A battery car has no bought switch. Instead, this part keeps the first cell off its positive contact until a pupil pulls it out by hand; pushed back in, it turns the car off.

Datum: the contact's face and the top edge of the cell holder.

- The cell's pole is 5.1 mm across and the contact's head 6.9 mm. Both are centred 7.15 mm below the top edge.
- A spring presses the cell onto the contact with 4.5 N, and each extra 0.1 mm of thickness adds 0.14 N.
- The holder's end wall reaches 2.5 mm behind the contact's face, and its top is level with the edge.
- It must stay in while the car is carried, come out with less than 5 N, and not drop down beside the cell.
- 2,000 a year, at next to no cost.

All this part does is insulate and slide, so a strip of 0.3 mm card is enough. It is laser-cut and folded once. At that thickness the spring's force rises by only about 0.4 N.

The tongue hangs 10.5 mm down. The pole's lower edge is at 7.15 + 2.55 = 9.7 mm, so the card covers it with 0.8 mm to spare. It is 8 mm wide, more than the contact's head, so a slip that sits slightly to one side still separates the two.

The spring's pinch holds it in place. With a friction of about 0.3 on both faces, it comes out at 2 x 0.3 x 4.9 = 2.9 N, enough to stay in and easy to pull. It does not go back in by pushing alone: the pole then lies on the contact, and the card would buckle against its edge. A thumb must first hold the cell back by just over 0.3 mm, against about 4.9 N, and pupils have to be shown this as the way to turn the car off.

The top is folded over into a 5 mm flap. It rests on the end wall, which stops the slip from sinking, and stands 2.5 mm past the wall for a fingernail. The fold has an inside radius of 0.4 mm.

The model, in CadQuery:

```python
"""Slip."""

import cadquery as cq

SLIP_T, SLIP_W, SLIP_DROP, SLIP_FLAP, SLIP_BEND = 0.3, 8, 10.5, 5, 0.4  # the card slip is the switch


def make_slip():  # the tongue hangs down from z = 0, the flap lies toward -y
    return (
        cq.Workplane("YZ")
        .moveTo(0, -SLIP_DROP)
        .lineTo(SLIP_T, -SLIP_DROP)
        .lineTo(SLIP_T, -SLIP_BEND)
        .tangentArcPoint((-SLIP_BEND, SLIP_T), relative=False)
        .lineTo(-SLIP_FLAP, SLIP_T)
        .lineTo(-SLIP_FLAP, 0)
        .lineTo(-SLIP_BEND, 0)
        .tangentArcPoint((0, -SLIP_BEND), relative=False)
        .close()
        .extrude(SLIP_W / 2, both=True)
    )


result = make_slip()
```
